A strain wave gear needs its fixed, flexible member: 200 external teeth that an oval bearing pushes into a rigid 202-tooth ring with tips at 62.3 mm and roots at 63.2 mm. From the clamped underside, the ring spans 17.5 to 32.5 mm, the 60 mm bearing, 9 mm wide, is centred at 25 mm and pushes 0.3 mm out and in, a cover leaves room up to 34.5 mm, and a turning ring of 64 mm bore starts at 4 mm; the foot centres in a 110 mm bore, is clamped from both sides outside 88 mm by twelve M4 screws on a 102 mm circle with four M3 screws between them, and seals on O-rings at 90 to 94 mm. It carries 67 N m all day and 283 N m momentarily while bending 4,000 times a minute in grease; 5,000 a year come from a shop that can't shot-peen.

Ten million bends pass in 42 hours, so stress must stay under the fatigue limit. I use quenched and tempered 42CrMo4, forged, then turned inside while thick and outside on a mandrel, because the wall is only 0.4 mm. Barrel finishing smooths it in place of peening.

The shape is a hat, 33 mm long, with a 3 mm flange. A 1.3 mm radius joins tube and diaphragm. The diaphragm thins to 0.25 mm between 70 and 80 mm diameter, which draws bending away from that corner. Torque shear peaks there at 283,000 / (2π × 35² × 0.25) = 147 MPa.

The 0.3 module teeth are 13 mm long and shifted outward to keep a 0.6 mm rim under the roots. Pushed out, they engage 0.35 mm. Since the bent tube flares, the tips sink 0.1 mm toward the rim, and two hob passes taper the flanks by 0.35 degrees from a crown.

The part in FreeCAD (millimetres):

```python
"""Flexspline."""

import math
import FreeCAD as App
import Part
from FreeCAD import Vector

PILOT_PLAY = 0.01
BREAK = 0.3
OUTER_CIRCLE, OUTER_HOLES = 102, 12
MOUNT_HOLE = 4.5
SCREWS = 4
SCREW_HOLE = 3.4
MODULE, PRESSURE_ANGLE, SHIFT = 0.3, 20, 3.27  # the shift leaves a rim of 0.6 under the teeth
FLEX_TEETH = 200
FLEX_ROOT_D, FLEX_TIP_D = MODULE * (FLEX_TEETH + 2 * SHIFT - 2.5), 62.4
FLEX_BORE, FLEX_WALL, FLEX_LENGTH, FLEX_CORNER, FLEX_EDGE = 60, 0.4, 33, 1.3, 0.3
TOOTH_WIDTH, TOOTH_END = 13, 1
NECK_D, NECK_LENGTH = 61.1, 3  # the wall thickens toward the teeth, and stays under the hob
BALLS_HEIGHT = 25  # the plane of the wave bearing's balls
TOOTH_RELIEF = 0.1  # the bent tube flares, so the tips sink by this much from the balls' plane to the rim
TOOTH_TAPER = 0.35  # degrees by which each flank falls away from the crown, so that the flared tooth bears along its face
TOOTH_CROWN = FLEX_LENGTH - 3 * TOOTH_WIDTH / 4  # where the teeth are thickest
FLANGE_BORE, FLANGE_THICKNESS, FLANGE_FILLET = 88, 3, 1
DIAPHRAGM_WAIST, WAIST_FROM_D, WAIST_TO_D, DIAPHRAGM_RIM, DIAPHRAGM_BLEND = 0.25, 70, 80, 0.3, 20
RING_D = 110
DIAPHRAGM = [(FLEX_BORE, FLANGE_THICKNESS - FLEX_WALL, FLEX_CORNER + FLEX_WALL), (WAIST_FROM_D, FLANGE_THICKNESS - DIAPHRAGM_WAIST, DIAPHRAGM_BLEND),
             (WAIST_TO_D, FLANGE_THICKNESS - DIAPHRAGM_WAIST, DIAPHRAGM_BLEND), (FLANGE_BORE, FLANGE_THICKNESS - DIAPHRAGM_RIM, FLANGE_FILLET)]
AXIS = Vector(0, 0, 1)


def outline(corners):
    """Points (radius, 0, z) through corners (diameter, z) or (diameter, z, chamfer)."""
    spots = [Vector(corner[0] / 2, 0, corner[1]) for corner in corners]
    points = []
    for k, (corner, spot) in enumerate(zip(corners, spots)):
        if len(corner) == 2:
            points.append(spot)
        else:
            points += [spot + (spots[n % len(spots)] - spot).normalize() * corner[2] for n in (k - 1, k + 1)]
    return points


def section(corners, fillets=()):
    """The half section of a turned piece; fillets are (diameter, z, radius)."""
    points = outline(corners)
    radii = {}
    for d, z, radius in fillets:
        spot = Vector(d / 2, 0, z)
        radii[min(range(len(points)), key=lambda k: points[k].distanceToPoint(spot))] = radius
    edges, ends = [], []
    for k, point in enumerate(points):
        if k not in radii:
            ends.append((point, point))
            continue
        radius = radii[k]
        back = (points[k - 1] - point).normalize()
        ahead = (points[(k + 1) % len(points)] - point).normalize()
        half_angle = back.getAngle(ahead) / 2
        reach = radius / math.tan(half_angle)
        start, end = point + back * reach, point + ahead * reach
        middle = point + (back + ahead).normalize() * (radius / math.sin(half_angle) - radius)
        edges.append(Part.Arc(start, middle, end).toShape())
        ends.append((start, end))
    for k in range(len(points)):
        edges.append(Part.LineSegment(ends[k - 1][1], ends[k][0]).toShape())
    return Part.Face(Part.Wire(Part.sortEdges(edges)[0]))


def tooth_gap(count, flank, z):
    """The outline at height z of the gap between two teeth; flank lists (diameter, width) of one tooth from root to tip."""
    side = [(d / 2, math.degrees(math.asin(width / d))) for d, width in flank]
    corners = [polar(radius, angle, z) for radius, angle in side]
    corners += [polar(radius, 360 / count - angle, z) for radius, angle in side[::-1]]
    return Part.makePolygon(corners + corners[:1])


def polar(radius, angle, z=0.0):
    return Vector(radius * math.cos(math.radians(angle)), radius * math.sin(math.radians(angle)), z)


def mounting_holes(circle, count):
    """The host's holes stand half a pitch off the unit's own screws."""
    return [polar(circle / 2, (180 + 360 * k) / count, -1) for k in range(count)]


def screw_holes(circle):
    return [polar(circle / 2, 360 * k / SCREWS, -1) for k in range(SCREWS)]


def involute_width(d):
    """The width of a flexspline tooth at diameter d."""
    def involute(angle):
        return math.tan(angle) - angle

    pressure = math.radians(PRESSURE_ANGLE)
    return d * ((math.pi / 2 + 2 * SHIFT * math.tan(pressure)) / FLEX_TEETH + involute(pressure) - involute(math.acos(MODULE * FLEX_TEETH * math.cos(pressure) / d)))


# Drawn round, as it is cut; in the unit the wave generator bends its toothed end into mesh
tube, band = FLEX_BORE + 2 * FLEX_WALL, FLEX_LENGTH - TOOTH_WIDTH
sections = []
for z in (band, TOOTH_CROWN, FLEX_LENGTH):
    thinner = 2 * abs(z - TOOTH_CROWN) * math.tan(math.radians(TOOTH_TAPER))
    sections.append(tooth_gap(FLEX_TEETH, [(d, involute_width(d) - thinner) for d in (FLEX_ROOT_D, FLEX_TIP_D + 0.02)], z))
gap = Part.makeLoft(sections, True, True)
gaps = [gap.rotated(Vector(), AXIS, 360 * k / FLEX_TEETH) for k in range(FLEX_TEETH)]

flexspline = section([
    (FLANGE_BORE, 0, BREAK), (RING_D - PILOT_PLAY, 0, BREAK), (RING_D - PILOT_PLAY, FLANGE_THICKNESS, BREAK),
    (tube, FLANGE_THICKNESS), (tube, band - NECK_LENGTH), (NECK_D, band), (FLEX_TIP_D, band + TOOTH_END), (FLEX_TIP_D, BALLS_HEIGHT),
    (FLEX_TIP_D - 2 * TOOTH_RELIEF, FLEX_LENGTH, BREAK), (FLEX_BORE, FLEX_LENGTH, FLEX_EDGE), *(corner[:2] for corner in DIAPHRAGM),
], fillets=[(tube, FLANGE_THICKNESS, FLEX_CORNER), *DIAPHRAGM]).revolve(Vector(), AXIS, 360)
flexspline = flexspline.rotated(Vector(), AXIS, 180 / FLEX_TEETH)  # the seam falls in a gap, so no tooth tip is split
holes = [Part.makeCylinder(MOUNT_HOLE / 2, FLANGE_THICKNESS + 2, spot) for spot in mounting_holes(OUTER_CIRCLE, OUTER_HOLES)]
holes += [Part.makeCylinder(SCREW_HOLE / 2, FLANGE_THICKNESS + 2, spot) for spot in screw_holes(OUTER_CIRCLE)]
flexspline = flexspline.cut(holes).cut(gaps)

result = flexspline
Part.show(result)
```
